This member carries the left side of a server on a ball slide. x runs rearward from the rack's front post, y up from mid-height, z toward the server, whose wall lies at z 11.8.

Requirements:
- Take three studs from above: shank 4 mm, 1.6 mm long, head 6.5 x 1 mm. They rest at x 71, y 0; x 312, y 3; and x 534, y 3. The rear studs go in first and must not lift once the server is level.
- Run on 3 mm balls centred at y ±13.71, z 6.95. Drawn out, only balls near x 473 and 597 hold it, under 196 N (half of a 40 kg server) centred at x 300.
- When home, hold a pawl's upper edge (z 5.1 to 6.3) down at y 6.0, between x 588 and 600.
- Offer a catch for a clip's barbs in both walls, x 707 to 714.
- Accept a 10 mm stop pin at x 474 and riveted parts below the web, among them a spring latch that snaps round the front stud's head, with nothing proud of z 11.8.
- 50,000 a year, indoors.

The server's wall lies flat on this member, so it is a channel with its web toward the server and its raceways curled outward at the free edges. I use 1.2 mm S355, pierced and formed in a progressive die and zinc plated.

The studs drop through 4.4 mm slots open at the top edge. Their mouths go only 2.8 mm deep, to z 9.0: a stud head passes 0.2 mm above the cut, and the raceway below stays whole. The middle and rear mouths are 15 mm wide, the front one 10. The rear slot is a J that runs back 9 mm, from x 525 to 534, so web lies above the seated stud.

The moment at the front balls is 196 N x 173 mm = 34 N m. The slots are the weak places, since they cut the upper web and the wall's corner.

A tab folded down from a window in the web forms the pawl's cam. Notches 7 mm long in both walls take the clip. Rivet and pin holes are countersunk from the server's side.

CAD program (FreeCAD, mm):

```python
"""Left inner member."""

from math import cos, radians, sin, tan
import FreeCAD as App
import Part
from FreeCAD import Vector

LEFT = 1
T, INNER_T = 1.5, 1.2  # T: outer and intermediate
MID_Z, TOP_Z = 3.5, 11.8  # both rails and a server of 426 pass between posts 450 apart
GROOVE_R = 1.53
GROOVE_SLOPE = 30
INNER_OFFSET = 1.55
OUTER_ROW_Y, OUTER_ROW_Z, INNER_ROW_Z = 17.65, 9.25, 6.95  # ball centres
INNER_WRAP = 35
SLOPE = tan(radians(GROOVE_SLOPE))
GROOVE_CORNER, INNER_CORNER = [(GROOVE_R + t / 2) / cos(radians(GROOVE_SLOPE)) for t in (T, INNER_T)]
INNER_ROW_Y = OUTER_ROW_Y - 2 * GROOVE_CORNER + (OUTER_ROW_Z - INNER_ROW_Z) * SLOPE
MID_TOP, INNER_UNDER = MID_Z + T, TOP_Z - INNER_T
INNER_WEB = TOP_Z - INNER_T / 2
INNER_TRAVEL = 410
GAP = 0.3
LUG_R, PIT_R, LUG_IN = 1.3, 1.1, 2  # lugs staked in the raceways
FLANGE_W = 43
MID_X = 34
INNER_X, INNER_END = 38, 718
SLOTS_X, SLOT_W, J_RUN, MOUTH_DEPTH = (71, 312, 525), 4.4, 9, 2.8
SEATS_Y = 0, 3, 3  # high seats leave more web where the member bends most; the front one lies on the latch's middle line
FUNNELS = (9.2, 10.3, 10), (6, 10, 15), (6, 10, 15)  # y of throat and mouth, width of mouth; the front one grips its head before the latch does
INNER_HOLES_X, INNER_HOLE, OVAL_X, OVAL = (114, 292, 548), 4.5, 636, (10, 6)
CAM_X, CAM_L, CAM_Y, CAM_WINDOW = 588, 12, 6.6, (14.6, 8.6)
DETENT_X, DETENT_L, DETENT_Z = 714, 7, 9.2  # notches for the hold-in clip
INNER_RIB = dict(at=(689, 0), l=26, w=3, h=0.6)  # sunk, so that the server lies flat on the web
PIN = 10
PIN_TAIL = 5
PIN_LAND = 0.4
CUSHION = 8
FRONT_PIN_X, PIN_STEP = 46, PIN + CUSHION
PIN_X = FRONT_PIN_X + INNER_TRAVEL + PIN_STEP
RIVET = 3
SINK = 4.8
HOLE_PLAY = 0.1
LATCH_X, CATCH_X, LEAF_RIVETS_Y = 104, 398, (-4.5, 4.5)
CARRIER_RIVETS = [(668, 0), (710, 0)]
LEAF_RIVETS = [(x, y) for x in (LATCH_X, CATCH_X) for y in LEAF_RIVETS_Y]
INNER_CAGE_OUT = MID_X + LUG_IN + 1.2
CAGE_SPARE = 10
INNER_CAGE_L = 175  # drawn out, it has the rear slot in its middle, where half the tipping moment is left

DOWN = Vector(0, 0, -1)


def bent(x, points, t, radii):
    """Section at x of a sheet from the corners of its middle line; radii are inside, one a corner."""
    points = [Vector(x, y, z) for y, z in points]
    path = [(points[0], (points[1] - points[0]).normalize())]
    for before, corner, following, r in zip(points, points[1:], points[2:], radii):
        into, onward = (corner - before).normalize(), (following - corner).normalize()
        half_turn = into.getAngle(onward) / 2
        middle_r = r + t / 2
        setback = middle_r * tan(half_turn)
        middle = corner + (onward - into).normalize() * (middle_r / cos(half_turn) - middle_r)
        path += [
            (corner - into * setback, into),
            (middle, (into + onward).normalize()),
            (corner + onward * setback, onward),
        ]
    path.append((points[-1], path[-1][1]))

    left = [p + Vector(1, 0, 0).cross(d) * (t / 2) for p, d in path]
    right = [p - Vector(1, 0, 0).cross(d) * (t / 2) for p, d in reversed(path)]
    edges = []
    for side, other in (left, right), (right, left):
        edges.append(Part.LineSegment(side[0], side[1]).toShape())
        for i in range(1, len(side) - 1, 3):
            edges.append(Part.Arc(side[i], side[i + 1], side[i + 2]).toShape())
            edges.append(Part.LineSegment(side[i + 2], side[i + 3]).toShape())
        edges.append(Part.LineSegment(side[-1], other[0]).toShape())
    return Part.Face(Part.Wire(edges))


def channel(x, half, t, radii):
    """Section at x that is the same on both sides of y = 0."""
    return bent(x, [(-y, z) for y, z in reversed(half)] + half, t, radii[::-1] + radii)


def curl(row_y, row_z, side, upward, t, wrap):
    """Corner and free edge of the raceway that lies outside (1) or inside (-1) the balls, and ends wrap past their middle."""
    r = GROOVE_R + t / 2
    c, s = cos(radians(wrap)), sin(radians(wrap))
    runs = -r * tan(radians(GROOVE_SLOPE + wrap) / 2), 0.1
    return [(row_y + side * (r * c - run * s), row_z + upward * (r * s + run * c)) for run in runs]


def slot(x, y, l, w):
    """A slot along x, l long over its round ends, cut down from the top."""
    a, r = (l - w) / 2, w / 2
    p = [Vector(x + i, y + j, TOP_Z) for i, j in ((-a, -r), (a, -r), (a + r, 0), (a, r), (-a, r), (-a - r, 0))]
    outline = Part.Wire([
        Part.LineSegment(p[0], p[1]).toShape(),
        Part.Arc(p[1], p[2], p[3]).toShape(),
        Part.LineSegment(p[3], p[4]).toShape(),
        Part.Arc(p[4], p[5], p[0]).toShape(),
    ])
    return Part.Face(outline).extrude(DOWN * MOUTH_DEPTH)


def countersunk(x, y, d, sink):
    """A hole from the top with a 90 degree countersink."""
    top = Vector(x, y, TOP_Z)
    return [Part.makeCylinder(d / 2, T, top, DOWN), Part.makeCone(sink / 2, 0, sink / 2, top, DOWN)]


def rib(z, at, l, w, h):
    """An embossed rib that hangs from the face at z."""
    x, y = at
    end_x = x + (l - w) / 2
    corners = [(y, z), (y - w / 2 - h, z), (y - w / 2, z - h), (y, z - h), (y, z)]
    section = Part.Face(Part.makePolygon([Vector(end_x, *c) for c in corners]))
    end = section.revolve(Vector(end_x, y, z), Vector(0, 0, 1), 180)
    half = end.fuse(section.extrude(Vector(w - l, 0, 0)))
    return half.fuse(half.rotated(Vector(x, y, z), Vector(0, 0, 1), 180)).removeSplitter()


hand = LEFT

groove, wall = curl(INNER_ROW_Y, INNER_ROW_Z, -1, -1, INNER_T, INNER_WRAP), INNER_ROW_Y - INNER_OFFSET
half = [(wall, INNER_WEB), (wall, INNER_ROW_Z + (INNER_CORNER - INNER_OFFSET) / SLOPE), *groove]
cam_root = CAM_Y + 2 * INNER_T
cam = [(cam_root + 1, INNER_WEB), (CAM_Y, INNER_WEB), (CAM_Y, MID_TOP + GAP)]

member = channel(INNER_X, half, INNER_T, [INNER_T, INNER_T, GROOVE_R]).extrude(Vector(INNER_END - INNER_X, 0, 0))

for at, seat, (throat, mouth, w) in zip(SLOTS_X, SEATS_Y, FUNNELS):
    side = [(SLOT_W / 2, seat), (SLOT_W / 2, throat), (w / 2, mouth), (w / 2, OUTER_ROW_Y)]
    outline = [Vector(at + x, hand * y, TOP_Z) for x, y in side + [(-x, y) for x, y in reversed(side)]]
    bottom = Part.Arc(outline[-1], Vector(at, hand * (seat - SLOT_W / 2), TOP_Z), outline[0]).toShape()
    face = Part.Face(Part.Wire(Part.makePolygon(outline).Edges + [bottom]))
    member = member.cut(face.extrude(DOWN * MOUTH_DEPTH))
member = member.cut(slot(SLOTS_X[2] + J_RUN / 2, hand * SEATS_Y[2], J_RUN + SLOT_W, SLOT_W))

window = Part.makeBox(
    *CAM_WINDOW,
    MOUTH_DEPTH,
    Vector(CAM_X + CAM_L / 2 - CAM_WINDOW[0] / 2, cam_root - CAM_WINDOW[1], TOP_Z - MOUTH_DEPTH),
)
upright = [e for e in window.Edges if abs(e.tangentAt(e.FirstParameter).z) > 0.9]
member = member.cut(window.makeFillet(0.6, upright))
member = member.fuse(bent(CAM_X, cam, INNER_T, [INNER_T]).extrude(Vector(CAM_L, 0, 0))).removeSplitter()

member = member.cut(
    Part.makeBox(DETENT_L, FLANGE_W, DETENT_Z, Vector(DETENT_X - DETENT_L, -FLANGE_W / 2, 0))
)

holes = [Part.makeCylinder(INNER_HOLE / 2, T, Vector(x, 0, TOP_Z), DOWN) for x in INNER_HOLES_X]
holes.append(slot(OVAL_X, 0, *OVAL))
for x, y in LEAF_RIVETS + CARRIER_RIVETS:
    holes += countersunk(x, y, RIVET + HOLE_PLAY, SINK)
holes += countersunk(PIN_X, 0, PIN_TAIL + HOLE_PLAY, PIN_TAIL + 2 * (INNER_T - PIN_LAND))
for hole in holes:
    member = member.cut(hole)

member = member.fuse(rib(INNER_UNDER, **INNER_RIB)).cut(rib(TOP_Z, **INNER_RIB))

# Stakes the raceways from behind; a retainer that has crept is pushed back by them.
lug_x = INNER_CAGE_OUT + INNER_TRAVEL + INNER_CAGE_L + CAGE_SPARE
lug_y, pit_y = INNER_ROW_Y - GROOVE_R, INNER_ROW_Y - GROOVE_R - INNER_T
for s in (-1, 1):
    lug = Part.makeSphere(LUG_R, Vector(lug_x, s * lug_y, INNER_ROW_Z), Vector(0, -1, 0))
    pit = Part.makeSphere(PIT_R, Vector(lug_x, s * pit_y, INNER_ROW_Z), Vector(0, -1, 0))
    member = member.fuse(lug).cut(pit)

result = member
Part.show(result)
```
